In a panel board with two columns of breakers, live bars lie behind and the branch contacts in front, on the centre line. This conductor joins an outer bar to one contact strap. Datum: the centre line at the bars' front face, x toward the outer bar, z forward.

- Outer bar: 19 wide, centred at x 35, with an M5 thread there.
- Strap: 10 wide, back face at z 52, held by an M5 screw from the front at x 0.
- Middle bar, another phase: x ±9.5, front face at z 0.
- Rows of other phases follow every 18 mm. Keep 7 mm of air everywhere.
- From z 31 forward, breakers begin at x ±13.5.
- Continuous current 83 A.
- A screwdriver presses the strap with 80 N at 20 mm to either side.
- 12,000 a year.

The air gap sets the width: rows 18 mm apart with 7 mm between them allow 11, and I take 10. At 4 mm thick that gives 83 / 40 = 2.1 A/mm².

From the bar the riser first climbs inward at 45°, then runs straight up at x 9 to 13, which just passes the breakers at 13.5. The slope stays about 11.8 mm from the middle bar's edge. The top turns back over the centre line and carries a tapped M5 hole, so the strap's screw needs no nut. The foot has a 5.5 mm clearance hole at x 35, in the open for a screwdriver.

The hard case is 80 N on the strap's far side. It acts about 50 mm from the foot's washer: 4,030 N·mm / 26.7 mm³ = 151 MPa. That asks for half-hard copper.

I crop flat bar, bend it with an inner radius of one thickness, and drill and tap afterwards so that the holes keep their places.

The part in OpenSCAD (millimetres):

```openscad
// Side riser.

$fn = 96;
eps = 0.01;

T = 1.5;
M5_CLEAR = 5.5;
PAN_AT = 2 * T;
RAIL_AT = 62;
POLE_PITCH = 35;
PAD_T = 5;
SUPPORT_H = 18;
BAR_T = 5;
BAR_AT = PAN_AT + PAD_T + SUPPORT_H;
RISER_W = 10;  // 83 A each at full load
RISER_T = 4;
RISER_END = 7;
RISER_WEB = 11;
RISER_KNEE = 27;
STRAP_AT = RAIL_AT + 21;
RISER_H = STRAP_AT - BAR_AT - BAR_T;
RISER_TOP = [[-RISER_END, RISER_H - RISER_T / 2], [RISER_WEB, RISER_H - RISER_T / 2]];
SIDE_RISER_LINE = concat(RISER_TOP, [
    [RISER_WEB, RISER_KNEE - RISER_WEB + RISER_T / 2],
    [RISER_KNEE, RISER_T / 2],
    [POLE_PITCH + RISER_END, RISER_T / 2]
]);

function unit(v) = v / norm(v);
function heading(a, b) = atan2(b[1] - a[1], b[0] - a[0]);
function left(h) = [-sin(h), cos(h)];

// The arc around corner p, at distance d to the left of the middle line.
function bend(a, p, b, r, d) =
    let (
        h = heading(a, p),
        turn = heading(p, b) - h,
        centre = p + unit(unit(b - p) - unit(p - a)) * r / cos(turn / 2),
        steps = ceil($fn * abs(turn) / 360)
    )
    [for (i = [0:steps]) centre + (d - sign(turn) * r) * left(h + turn * i / steps)];

// One face of the sheet, at distance d to the left of the middle line.
function side(line, r, d) =
    let (n = len(line))
    concat(
        [line[0] + d * left(heading(line[0], line[1]))],
        [for (i = [1:n - 2]) each bend(line[i - 1], line[i], line[i + 1], r, d)],
        [line[n - 1] + d * left(heading(line[n - 2], line[n - 1]))]
    );

// The section of a sheet that is bent along a middle line.
module folded(line, t, radius) {
    one = side(line, radius + t / 2, t / 2);
    other = side(line, radius + t / 2, -t / 2);
    polygon(concat(one, [for (i = [len(other) - 1:-1:0]) other[i]]));
}

line = SIDE_RISER_LINE;
foot_x = POLE_PITCH;

difference() {
    rotate([90, 0, 0])
        linear_extrude(height = RISER_W, center = true)
            folded(line, RISER_T, RISER_T);
    translate([foot_x, 0, -eps])
        cylinder(r = M5_CLEAR / 2, h = RISER_T + 2 * eps);
    translate([0, 0, RISER_H - RISER_T - eps])  // M5 for the strap's screw
        cylinder(r = 5 / 2, h = RISER_T + 2 * eps);
}
```
